Hair is the enemy here. Under a floor robot, a swivelling housing holds an axle with two wheels and a gear; you close it from below and keep the axle in its seats.

Heights are from the axle's axis, x runs along it, and the swivel's axis is the centre. The floor is at -14; stay 3 mm off it. The upper housing meets you at height 0. It is 52 across with 1.6 walls, and has a gear box inside, 12.5 (x) × 13.5, with 1.2 walls. Its screw bosses, 5.5 across, end at height 0 at y = ±17.5 and take 2.6 × 8 tapping screws, heads 4.9 across. The axle is 3 across, its gear 11.8. The tyres are 28 across and 3.6 wide, at x = ±10, and their hubs start at ±7.65.

At stall the gear pushes the axle down with about 4 N; in use the floor pushes it up. The well around is 54 across. 200,000 a year.

Four newtons is little, so closing the gears in and clearing the tyres set the shape. It is a shallow cup, moulded in PA6, which wears well under a turning steel axle. It is 52 across and reaches down to -10.5, which leaves 3.5 to the floor.

A box of the same 12.5 × 13.5 completes the gear chamber. Half-round seats, 3.2 across, in its side walls close round the axle.

The tyres pass through slots 4.8 × 23.6 in the 1.6 mm floor. At the floor's inner face a tyre is 21.6 long, so it has 1 mm at each end and 0.6 at each side, little room for hair.

Two columns carry the screws. A collar 1.2 high on each slips over the upper boss and locates the halves. The heads sit in deep wells, 1.6 below the joint, so a screw 8 long gets 6.4 into the boss and nothing stands out below. Everything draws vertically.

The model, in CadQuery:

```python
"""Turret cover. Heights here are from the floor, so the axle's axis is at z = 14."""

from math import radians, tan
import cadquery as cq

WALL = 1.6
RIB = 1.2
DRAFT = 0.6
ROOT_R = 0.5
LEAD_IN = 0.3
PLAY = 0.2
CLEAR_D = 2.9
BOSS_D = 5.5
HEAD_ROOM_D, COLLAR_D, COLLAR_H = 5.8, 8.4, 1.2  # a collar slips over a boss and locates its piece
JOURNAL_D = 3
TYRE_D = 28
TYRE_W = 3.6
WHEEL_X = 10
AXLE_Z = TYRE_D / 2
TURRET_D = 52
TURRET_Z = 3.5
CHAMBER_W, CHAMBER_L, TURRET_SCREWS = 12.5, 13.5, [(0, -17.5), (0, 17.5)]


def post(d, start, end, draft=DRAFT):
    """A round post or hole, d across at height start, that grows by its draft toward end (or shrinks, if that is negative)."""
    height = abs(end - start)
    return cq.Workplane(
        obj=cq.Solid.makeCone(
            d / 2,
            d / 2 + height * tan(radians(draft)),
            height,
            cq.Vector(0, 0, start),
            cq.Vector(0, 0, end - start),
        )
    )


def block(width, length, radius, start, end, draft=DRAFT):
    """Like post, with a rectangle whose corners have that radius."""
    height = abs(end - start)
    grow = max(height * tan(radians(draft)), 0)
    outline = (
        cq.Sketch()
        .rect(width + 2 * grow, length + 2 * grow)
        .vertices()
        .fillet(radius + grow)
    )
    body = cq.Workplane("XY").placeSketch(outline).extrude(height, taper=abs(draft))
    wide, narrow = (end, start) if draft > 0 else (start, end)
    if narrow < wide:
        body = body.rotate((0, 0, 0), (1, 0, 0), 180)
    return body.translate((0, 0, wide))


inner_end = TURRET_Z + WALL

# wall, gear chamber and axle seats
cavity = post(TURRET_D - 2 * WALL, AXLE_Z, inner_end, -1).faces("<Z").edges().fillet(ROOT_R)
cover = (
    post(TURRET_D, AXLE_Z, TURRET_Z, -1)
    .faces("<Z")
    .edges()
    .fillet(WALL + ROOT_R)
    .cut(cavity)
    .union(block(CHAMBER_W + 2 * RIB, CHAMBER_L + 2 * RIB, 2, AXLE_Z, inner_end))
    .cut(block(CHAMBER_W, CHAMBER_L, 0.8, AXLE_Z, inner_end, -DRAFT))
    .cut(
        cq.Workplane("YZ", origin=(0, 0, AXLE_Z))
        .circle((JOURNAL_D + PLAY) / 2)
        .extrude(WHEEL_X, both=True)
    )
)

# screw posts, each with a collar that takes the end of a boss
collar_top = AXLE_Z + COLLAR_H
screw_post = post(COLLAR_D, AXLE_Z, inner_end).union(
    cq.Workplane("XY", origin=(0, 0, AXLE_Z)).circle(COLLAR_D / 2).extrude(COLLAR_H)
)
screw_hole = (
    cq.Workplane("XY", origin=(0, 0, TURRET_Z))
    .circle(CLEAR_D / 2)
    .extrude(AXLE_Z - TURRET_Z)
    .union(
        cq.Workplane("XY", origin=(0, 0, AXLE_Z))
        .circle((BOSS_D + PLAY) / 2)
        .extrude(COLLAR_H)
    )
    .union(post(BOSS_D + PLAY + 2 * LEAD_IN, collar_top, collar_top - LEAD_IN - 0.1, -45))
    .union(post(HEAD_ROOM_D, TURRET_Z, AXLE_Z - WALL, -1))
)
for x, y in TURRET_SCREWS:
    cover = cover.union(screw_post.translate((x, y, 0))).cut(screw_hole.translate((x, y, 0)))

tyre_slot = block(TYRE_W + 1.2, TYRE_D - 4.4, 1, TURRET_Z, inner_end, 0)
for x in (-WHEEL_X, WHEEL_X):
    cover = cover.cut(tyre_slot.translate((x, 0, 0)))

result = cover
```
